One pin couples a grapple's cylinder and both its links to a jaw. Distances are from the jaw's middle and the same on both sides. The cylinder's eye fills 0 to 62 mm, with bronze bushes from 24 mm outward. Then come a lever at 63 to 83 mm, a link with its bush in the space from 83 to 120 mm, and an outer lever with its collar from 120 to 167 mm. Lever bores are 50 mm, bushes 50.03 mm.

At worst the cylinder pushes with 236 kN, and each link adds 150 kN or, with the jaws shut, pulls against it with up to 136 kN. Eye and links have their own grease supply. A bar on one outer lever stands 29 mm from the axis. The pin must come out in the yard, in one direction. Grit and rain throughout. 150 a year.

A single long pin keeps every part on one axis, and can be drawn out without splitting the jaw. The length under the head is 334 mm to the far lever's face, plus 0.5 mm of float.

The eye's bushes pass on 118 kN each, about 31.5 mm from the middle of the inner levers. That bends the pin with 3.7 kNm, or about 305 MPa at 49.9 mm diameter, if the inner levers take it all. The links bend it more: each pushes with 150 kN, 28.5 mm outside the middle of an inner lever. That makes 4.3 kNm at the lever, or about 350 MPa, if the outer levers take none of it. The worst comes with the jaws shut and only the other jaw loaded. The cylinder then acts 54 mm from this jaw's pivot and the links 47 mm, so each link pulls against the cylinder with 236 × 54/47 / 2, or about 136 kN. Now both bendings add up in the middle of the pin: 3.7 + 3.9 = 7.6 kNm, or about 620 MPa, again if the outer levers take none of it. That is barely under the yield point; the margin rests on the outer levers, which stand close beside the links and take a part. I use 42CrMo4, quenched and tempered to a yield point of at least 650 MPa, turned, induction hardened on the journal and ground.

Since eye and links are greased from outside, the pin stays solid, with no cross hole to weaken it. Its 76 mm head has flats 57 mm apart; one lies 0.5 mm from the bar, which stops the pin turning in its levers. The other end is threaded M45 × 1.5 for a self-locking nut, smaller than the journal, so it passes every bore. A chamfered shoulder helps it through them.

The part in CadQuery (millimetres):

```python
"""Barrel pin."""

import cadquery as cq

INNER_Y = 132
OUTER_LEVER_T = 35
PIN_D = 49.9  # a slip fit in the plates
LEAD_IN = 1
HEAD_D, HEAD_FLATS, HEAD_T = 76, 57, 12
PIN_THREAD, PIN_PITCH, PIN_TAIL, END_FLOAT = 45, 1.5, 23, 0.5  # M45 x 1.5 for a GUK locknut
PIN_RELIEF, RELIEF_W, UNDERCUT = 42.6, 3, 0.5
BARREL_GRIP = 2 * (INNER_Y + OUTER_LEVER_T)


def turned(section):
    """Revolves a half section of (diameter, z) about z."""
    return (
        cq.Workplane("XZ")
        .polyline([(d / 2, z) for d, z in section])
        .close()
        .revolve(360, (0, 0), (0, 1))
    )


def pin_section(grip, d=PIN_D):
    """Outside of a pin from head to tail; the head bears on z = 0."""
    shoulder, tail = -grip - END_FLOAT, -grip - END_FLOAT - PIN_TAIL
    return [
        (HEAD_D - 2, HEAD_T),
        (HEAD_D, HEAD_T - 1),
        (HEAD_D, 0),
        (PIN_D - 2 * UNDERCUT, 0),
        (PIN_D - 2 * UNDERCUT, -RELIEF_W),
        (d, -RELIEF_W),
        (d, shoulder + 2 * LEAD_IN),
        (d - 2 * LEAD_IN, shoulder),
        (PIN_RELIEF, shoulder),
        (PIN_RELIEF, shoulder - RELIEF_W),
        (PIN_THREAD, shoulder - RELIEF_W),
        (PIN_THREAD, tail + PIN_PITCH),
        (PIN_THREAD - 2 * PIN_PITCH, tail),
    ]


section = pin_section(BARREL_GRIP)
tail = section[-1][1]

flats = (
    cq.Workplane("XY")
    .rarray(HEAD_FLATS + HEAD_D, 1, 2, 1)
    .rect(HEAD_D, HEAD_D)
    .extrude(HEAD_T)
)

result = turned([(0, HEAD_T), *section, (0, tail)]).cut(flats)
```
